A bench machine that turns and tilts welding work stands on two of these feet, each under one upright side plate. The plate is 5 mm thick and stands lengthwise on the foot, 50 mm above the bench; it lies 6 to 11 mm inward of the foot's centreline and runs from 152 mm one side of the foot's middle to 7 mm on the other, mirrored at the opposite foot. Each plate brings down up to 0.9 kN, and with the table upright 490 N of work hangs 279 mm from the feet's middle, so customers hold the machine to a bench 600 mm deep with M10 cap screws, in a dry workshop with spatter and grinding dust; we need 600 feet a year.

The foot spreads the load of a thin plate over the bench and leaves room for the anchors beside it. Square S235 tube, 50 x 50 x 3 mm, gives the height and a flat top to weld to, and only needs sawing and drilling. The plate stands on the top wall between the tube's sides and bends it most with the table upright, which is to be tested.

The lower wall is 480 mm long, and both ends are mitred at 45 degrees. Two 11 mm anchor holes lie 220 mm apart. Above them the top wall is opened to 18 mm, so that the 16 mm screw heads clamp the lower wall and do not squeeze the hollow tube. The holes sit 9 mm outward of the centreline, because on it one opening would run 3 mm under the plate. They are symmetrical about the foot's middle, so one part, turned round, serves both sides.

The part in CadQuery (millimetres):

```python
"""Foot."""

import cadquery as cq

CLEAR = {3: 3.4, 4: 4.5, 5: 5.5, 6: 6.6, 8: 9, 10: 11}  # ISO 273 clearance holes
THIN_EDGE_R = 0.2
FOOT = 50
FOOT_WALL = 3
FOOT_R = 5
FOOT_L = 480
ANCHORS, ANCHOR_HEAD = [(9, -110), (9, 110)], 18  # M10 cap screws clamp the lower wall to the bench

bore = (
    cq.Workplane("XY", origin=(0, 0, FOOT / 2))
    .box(FOOT - 2 * FOOT_WALL, FOOT_L, FOOT - 2 * FOOT_WALL)
    .edges("|Y")
    .fillet(FOOT_R - FOOT_WALL)
)
mitred = (
    cq.Workplane("YZ")
    .polyline([
        (-FOOT_L / 2, 0),
        (FOOT_L / 2, 0),
        (FOOT_L / 2 - FOOT, FOOT),
        (-FOOT_L / 2 + FOOT, FOOT),
    ])
    .close()
    .extrude(FOOT, both=True)
)

foot = (
    cq.Workplane("XY", origin=(0, 0, FOOT / 2))
    .box(FOOT, FOOT_L, FOOT)
    .edges("|Y")
    .fillet(FOOT_R)
    .cut(bore)
    .intersect(mitred)
)
foot = foot.faces("<Y or >Y").edges().fillet(THIN_EDGE_R)
foot = (
    foot.copyWorkplane(cq.Workplane("XY", origin=(0, 0, FOOT)))
    .pushPoints(ANCHORS)
    .cboreHole(CLEAR[10], ANCHOR_HEAD, FOOT_WALL)
)

result = foot
```
